- Catches a blind rivet from a chute and swings it under a rivet gun.
- Datum: the jaw's upright pivot, z = 0 at the chute side; with the jaws shut, the gun's axis is at x = −30.4, y = 0.
- Rivet: shank 3.2 mm, head 6.5 across and 1 thick. It drops shank first from a 6.8 mm bore that ends at z = 0.5, and must hang by its head at z = 0. The jaws then go down 50 mm, clear of the chute, before they swing.
- Jaw: a tab with its inner face at y = 4.5, x = −17 to −6.5, z = −7 to 10. M3 screws at x = −12.5, z = −3 and 6.
- The opposite finger closes to y = −4.6; its 2.2 mm wide tongue reaches y = −1.4 and presses the shank home.
- When the jaws open, the rivet must be free to leave sideways, toward −y, yet not fall out while swinging.
- Once the jaws are open and back up, the work's surface can come up to z = −17.
- Jaw torque 0.05 N m; a rivet every 5 s. 400 a year.

The rivet needs a pocket that is open above, below and on one side. A 3.4 mm slot runs in from the right and ends round the rivet's axis, 0.2 wider than the shank. A 90° mouth, 5.4 mm across, leads the shank in and still lets the 6.5 mm head rest on top.

A straight slot wouldn't let the rivet leave freely: the finger swings about its pivot, so at the open face, y = −4.5, the shank is 0.34 mm nearer the pivot, and a straight slot has only 0.1 mm to spare there. Its wall would push the rivet 0.24 mm aside in the gun's nose. So the slot's wall on the pivot's side flares, from nothing at y = −2 to 0.4 mm at the open face, and a 3.2 mm shank clears it by 0.03 mm or more all the way out. The flare starts no further in, so that the gap beside the plungers' balls stays 2.9 mm, too narrow for the shank.

Two light M3 ball plungers, 7 mm long, with a stroke of 0.5 mm and a force of 0.3 to 0.6 N, close the open side. They screw in from the finger's tip, 3 and 8 mm below the top, 2 mm to the right of the rivet's axis. Their balls hold the shank at two heights, so it hangs upright, and give way when the jaws part. The opposite tongue passes beside them.

The finger is 9 mm thick, which leaves 2.8 mm behind the slot, and its tip is 14 high, so it stays 3 mm above the work. The tip runs 9 mm past the rivet's axis to give the plungers 7.3 mm of thread. Two M3 threads go through the root.

It is milled from 6061 and hard anodised, as rivets slide through it all day. Strength is no issue: 0.05 N m is 1.6 N at the pocket.

The model, in CadQuery:

```python
"""Left finger. A rivet drops from the chute into its pocket, and hangs there by its head."""

import math
import cadquery as cq

GUN_X = 70
CYLINDER_X = 99
CYLINDER_Y = 9
GRIPPER_Z, FINGER_END = -256, -270
LEFT_FINGER_T = 9
RIVET_D = 3.2
SCREW_D, PLUNGER_D = 3, 3

JAW_REACH = math.hypot(CYLINDER_X - GUN_X, CYLINDER_Y)
POCKET_W = RIVET_D + 0.2
TOE, FINGER_H = -JAW_REACH - 9, GRIPPER_Z - FINGER_END
POCKET_MOUTH = 2.7
FLARE, FLARE_Y = 0.4, -2  # the finger swings, so the shank leaves on an arc: the pocket's wall on the pivot's side gives way from here to the open face

outline = [
    (-8.5, -7), (-8.5, 10), (-16, 10), (-22, 0),
    (TOE, 0), (TOE, -FINGER_H), (6 - JAW_REACH, -FINGER_H), (6 - JAW_REACH, -7),
]
finger = (
    cq.Workplane("XZ")
    .polyline(outline).close()
    .extrude(LEFT_FINGER_T / 2, both=True)
    .edges(
        cq.selectors.NearestToPointSelector((-22, 0, 0))
        + cq.selectors.NearestToPointSelector((6 - JAW_REACH, 0, -7))
    )
    .fillet(3.5)
)

screw_holes = (
    cq.Workplane("XZ", origin=(0, LEFT_FINGER_T / 2, 0))
    .pushPoints([(-12.5, -3), (-12.5, 6)])
    .circle(SCREW_D / 2)
    .extrude(LEFT_FINGER_T)
)

# for the ball plungers, through into the pocket
plunger_holes = (
    cq.Workplane("YZ", origin=(TOE, -2, 0))
    .pushPoints([(0, -3), (0, -8)])
    .circle(PLUNGER_D / 2)
    .extrude(-TOE - JAW_REACH - POCKET_W / 2 + 0.15)
)

pocket = (
    cq.Workplane("XY", origin=(-JAW_REACH, -5, -FINGER_H))
    .slot2D(10 + POCKET_W, POCKET_W, 90)
    .extrude(FINGER_H)
)

wall, run = POCKET_W / 2 - JAW_REACH, FLARE_Y + LEFT_FINGER_T / 2
# The wedge that cuts the flare runs past both of its ends
flare = (
    cq.Workplane("XY", origin=(0, 0, -FINGER_H))
    .polyline([
        (wall - FLARE, FLARE_Y - 2 * run),
        (wall + 2 * FLARE, FLARE_Y - 2 * run),
        (wall - FLARE, FLARE_Y + run),
    ])
    .close()
    .extrude(FINGER_H)
)

mouth = (
    cq.Workplane("XZ", origin=(-JAW_REACH, 0, 0))
    .polyline([(0, -POCKET_MOUTH), (POCKET_MOUTH, 0), (0, 0)])
    .close()
    .revolve(360, (0, 0), (0, 1))
)

result = finger.cut(screw_holes).cut(plunger_holes).cut(pocket).cut(flare).cut(mouth)
```
